A worm gear swings a robot's flippers. The worm is bought as a sleeve and needs a shaft. Datum: middle of the worm's thread, z away from the motor.

- Worm: bore 10.025 mm, thread from z −14 to 14, plain hub 14 mm across down to z −21, 3 mm cross pin at z −17.5. It slides on from the motor's side.
- Angular contact bearings 10 × 26 × 8 mm, inner rings from 21 to 29 mm either side of the datum. They take thrust both ways.
- Coupling: 8 mm bore, from z −31 to −41, M3 set screw at z −36.
- An end cap closes the housing just past z 29.
- When the clutch slips: 1.3 kN of thrust at 10 mm radius, 0.47 kN radially, and 2.4 N m from the motor.
- Runs in grease; 80 a year.

Thrust must reach a bearing in both directions without loading the pin. I put a 13 mm collar from z 14 to 21. The worm sits against it on one side and the bearing's inner ring on the other. At the motor's end, the worm's own hub reaches the other ring, so the pin carries only torque.

The bearings are 50 mm apart. Radial load and thrust couple together bend the shaft with about 13 N m at the middle, which is 130 MPa in a 10 mm bar even if the worm's sleeve adds nothing. 42CrMo4 has ample reserve.

The shaft is 70 mm long and turned from both ends. The journals are 10.005 mm, ground in one holding, so both rings sit tight and in line. The worm slides over the same diameter with a little play. The 8 mm stub for the coupling has a flat 0.6 mm deep, so the set screw's burr cannot jam the hub. The shaft is blackened.

CAD program (CadQuery, mm):

```python
"""Worm shaft."""

import cadquery as cq

SEAT_FIT = 0.005  # k5 under both inner rings
WORM_L = 28
WORM_BEARING, WORM_SEAT, WORM_COLLAR, WORM_STUB, WORM_FLAT = (10, 26, 8), 21, 13, (8, 12), 0.6  # 7000 AC, face to face; 1.3 kN of thrust is 0.3 of their static rating
WORM_END = WORM_SEAT + WORM_BEARING[2]
WORM_HUB = 14
WORM_PIN = (3, -17.5)


def turned(d, z0, z1, low=0.0, high=0.0):
    """A length of shaft from z0 to z1, with its low and high ends chamfered."""
    length = cq.Workplane("XY", origin=(0, 0, z0)).circle(d / 2).extrude(z1 - z0)
    if low:
        length = length.faces("<Z").edges().chamfer(low)
    if high:
        length = length.faces(">Z").edges().chamfer(high)
    return length


WORM_JOURNAL = WORM_BEARING[0] + SEAT_FIT
EDGE = 0.5

stub = turned(WORM_STUB[0], -WORM_END - WORM_STUB[1], -WORM_END, low=EDGE)
journal = turned(WORM_JOURNAL, -WORM_END, WORM_END, low=(WORM_JOURNAL - WORM_STUB[0]) / 5, high=EDGE)
collar = turned(WORM_COLLAR, WORM_L / 2, WORM_SEAT, low=EDGE, high=EDGE)

flat = cq.Workplane("XY", origin=(0, WORM_STUB[0] / 2 - WORM_FLAT, -WORM_END - WORM_STUB[1])).box(
    2 * WORM_STUB[0], WORM_STUB[0] / 2 + WORM_FLAT, WORM_STUB[1] - 3, centered=(True, False, False)
)
pin = cq.Workplane("YZ", origin=(0, 0, WORM_PIN[1])).circle(WORM_PIN[0] / 2).extrude(WORM_HUB / 2, both=True)

result = journal.union(stub).union(collar).cut(flat).cut(pin)
```
